A holding magnet under a robot car carries a 20 g token until it is switched off, and this housing encloses it from below. The lid above carries the magnet. With z 0 on the lid's top and x from its middle, the seam is at z −1.3. There the lid is 42 mm long and 20 wide, widening to 22.4 beyond x −5, with its four corners cut off by 2 mm at 45° and a lip 1.2 mm deep set 1.45 mm inside its edge. The housing is glued to the lid there. The magnet is 15 mm across at x 11.8, and its poles must stand free at z −8.3. Two pegs on the token, 2.2 mm across at the foot and tapering 6°, rise 1.8 mm from the poles' level at (4.2, ±6.6). In a crash they push sideways with 2.6 N together. A twin lead, 1.5 mm high, leaves at x −11, z −5 through the side at +y, where a 2.6 mm wide tongue of the lid comes down on it. The magnet gives off 0.25 W. 10,000 a year.

The lid carries the magnet, so this part only covers, guides and takes the pegs' push. A thin ABS moulding is enough, and it easily bears the warmth of 0.25 W.

Its outline follows the lid's at the seam and leans in by 0.7° for the mould. The walls are 1.3 mm, which leaves 0.15 mm round the lid's lip. The floor ends at z −8, so the poles stand 0.3 mm proud through a 15.5 mm opening and the token meets the magnet first.

Two holes in the floor take the pegs. They are 2.5 mm wide at the mouth and taper with the pegs, so a falling token slides out without catching. About 1 mm of floor remains between each hole and the magnet's opening.

The lead lies in a notch, open at the seam, whose bottom is at z −5.65. It can be laid in before the lid's tongue closes on it, and no wire has to be threaded.

CAD program (CadQuery, mm):

```python
"""Magnet case."""

import cadquery as cq

RELEASE_SIZE, RELEASE_WALL, RELEASE_LID = (42, 20, 8), 1.3, 1.3
RELEASE_HEAD, RELEASE_STEP, RELEASE_CORNER = 22.4, -5, 2  # it is wider from the step outward
MAGNET_X = 11.8
MAGNET_D = 15
RELEASE_LEAD, LEAD_NOTCH = (-11, 10, -5), (2.6, 1.3)
TOKEN_PEGS = [(-7.6, s * 6.6) for s in (-1, 1)]
TOKEN_PEG = 2.2
TOKEN_PEG_DRAFT = 6
TOKEN_PEG_PLAY = 0.3
DRAFT = 0.7


def level(z):
    return cq.Workplane("XY", origin=(0, 0, z))


def release_prism(height, inset=0):
    """The module's outline at the seam under its lid, as a prism that narrows away from it."""
    end, tail, head, cut = RELEASE_SIZE[0] / 2, RELEASE_SIZE[1] / 2, RELEASE_HEAD / 2, RELEASE_CORNER
    # The tail and the head are both convex and overlap behind the step, which keeps its corner sharp
    tail_half = [(-end, tail - cut), (cut - end, tail), (0, tail)]
    head_half = [
        (RELEASE_STEP - tail / 2, tail / 2),
        (RELEASE_STEP + head - tail, head),
        (end - cut, head),
        (end, head - cut),
    ]

    def prism(half):
        outline = level(-RELEASE_LID).polyline([(x, -y) for x, y in half] + half[::-1]).close()
        if inset:
            outline = outline.offset2D(-inset, "intersection")
        return outline.extrude(height, taper=DRAFT)

    return prism(tail_half).union(prism(head_half))


height, sockets = RELEASE_SIZE[2], [(MAGNET_X + x, y) for x, y in TOKEN_PEGS]

case = release_prism(RELEASE_LID - height)
case = case.cut(release_prism(RELEASE_WALL + RELEASE_LID - height, RELEASE_WALL))

# The sockets and the magnet's hole run through the floor into the cavity
case = case.cut(
    level(-height)
    .pushPoints(sockets)
    .circle((TOKEN_PEG + TOKEN_PEG_PLAY) / 2)
    .extrude(2 * RELEASE_WALL, taper=TOKEN_PEG_DRAFT)
)
case = case.cut(
    level(-height).center(MAGNET_X, 0).circle((MAGNET_D + 0.5) / 2).extrude(2 * RELEASE_WALL)
)

notch = (
    level(-RELEASE_LID)
    .center(*RELEASE_LEAD[:2])
    .rect(LEAD_NOTCH[0] + 0.3, 2 * RELEASE_WALL + 1)
    .extrude(RELEASE_LEAD[2] - LEAD_NOTCH[1] / 2 + RELEASE_LID, taper=2)
)
case = case.cut(notch)

result = case
```
